Holds a servo motor in line with a ball screw, low over a machined steel bed.

- Motor: 60 mm square flange, 50 mm spigot 3 mm long, four M5 screws on a 70 mm circle at 45°. The shaft stands 30 mm out of the flange's face, and a coupling hub 30 mm in diameter covers its last 13 mm.
- Bed: seat 25 mm below the motor's axis, between walls 106.1 mm apart, with two M6 threads 90 mm apart. Between them the bed has a slot 66 mm wide that goes right through its 9 mm.
- A sheet cover passes 32 mm above the axis.
- Torque: 3.8 N m at peak. The motor weighs 1.75 kg and overhangs by 136 mm.
- The hub must turn free.
- Two a year.

The motor is bigger than its height allows: a 50 mm spigot on an axis 25 mm up would cut the plate open at the seat. So a tongue goes 6 mm down into the bed's slot and closes the ring under the bore. At 64 mm wide it has 1 mm of air on each side. Round reliefs in the corners let the ears lie flat on the seat.

The plate is 16 mm thick. Of the shaft's 30 mm the hub takes 13, so the hub stays outside the bore with 1 mm of air, where it can be reached. That is also plenty for the M5 threads.

The top is 31 mm above the axis, 1 mm under the cover. Torque is no problem: 3.8 N m over bolts 90 mm apart is 42 N each. I mill it from 6061, bore the register through so that the spigot centres the motor, and have it anodised.

The part in CadQuery (millimetres):

```python
"""Motor mount, drawn lying down: the motor's axis is the z axis, and the bed lies toward -y.
The face toward the ball screw is on z = 0, and the motor's flange seats on z = 16."""

import math
import cadquery as cq

TABLE = 640  # top of the frame
BED_T = 10
BED_SHIM = 1
BED_Z = TABLE + BED_SHIM
BED_TOP = BED_Z + BED_T
BED_SEAT = 1
SEAT_Z = BED_TOP - BED_SEAT
HOOD_Z = 707  # the underside of the sheet cover, over the motor
LEAD_IN = 0.5
MOTOR_SPIGOT = 50
MOTOR_PCD = 70
MOTOR_HOLES = [(MOTOR_PCD / 2 * math.cos(math.radians(a)), MOTOR_PCD / 2 * math.sin(math.radians(a))) for a in (45, 135, 225, 315)]
DRIVE_H = 25  # the screw's axis above the seats
EAR_W, EAR_H, EAR_PITCH, TOWER_W, TOWER_R = 106, 17, 90, 64, 6.5
MOUNT_T = 16
MOUNT_DIP = 6
CLEARANCE = {3: 3.4, 4: 4.5, 5: 5.5, 6: 6.6, 8: 9}
BOTH = (-1, 1)


def pedestal(t, height, dip):
    body = (
        cq.Workplane("XY")
        .moveTo(0, -DRIVE_H - dip)
        .lineTo(TOWER_W / 2, -DRIVE_H - dip)
        .lineTo(TOWER_W / 2, -DRIVE_H)
        # reliefs, so that the ears lie flat beside the tongue
        .threePointArc((TOWER_W / 2 + 3.5, 3.5 - DRIVE_H), (TOWER_W / 2 + 7, -DRIVE_H))
        .lineTo(EAR_W / 2, -DRIVE_H)
        .lineTo(EAR_W / 2, EAR_H - DRIVE_H)
        .lineTo(TOWER_W / 2, EAR_H - DRIVE_H)
        .lineTo(TOWER_W / 2, height - DRIVE_H)
        .lineTo(0, height - DRIVE_H)
        .mirrorY()
        .extrude(t)
        .edges("|Z")
        .filter(lambda e: abs(abs(e.Center().x) - TOWER_W / 2) < 0.1 and e.Center().y > 1 - DRIVE_H)
        .fillet(TOWER_R)
    )
    ear_holes = (
        cq.Workplane("XZ", origin=(0, EAR_H - DRIVE_H, t / 2))
        .pushPoints([(s * EAR_PITCH / 2, 0) for s in BOTH])
        .circle(CLEARANCE[6] / 2)
        .extrude(EAR_H)
    )
    return body.cut(ear_holes)


result = (
    pedestal(MOUNT_T, HOOD_Z - SEAT_Z - 1, MOUNT_DIP)
    .faces(">Z")
    .workplane(origin=(0, 0, MOUNT_T))
    .cskHole(MOTOR_SPIGOT, MOTOR_SPIGOT + 2 * LEAD_IN, 90)
    .faces(">Z")
    .workplane(origin=(0, 0, MOUNT_T))
    .pushPoints(MOTOR_HOLES)
    .hole(5)
)
```
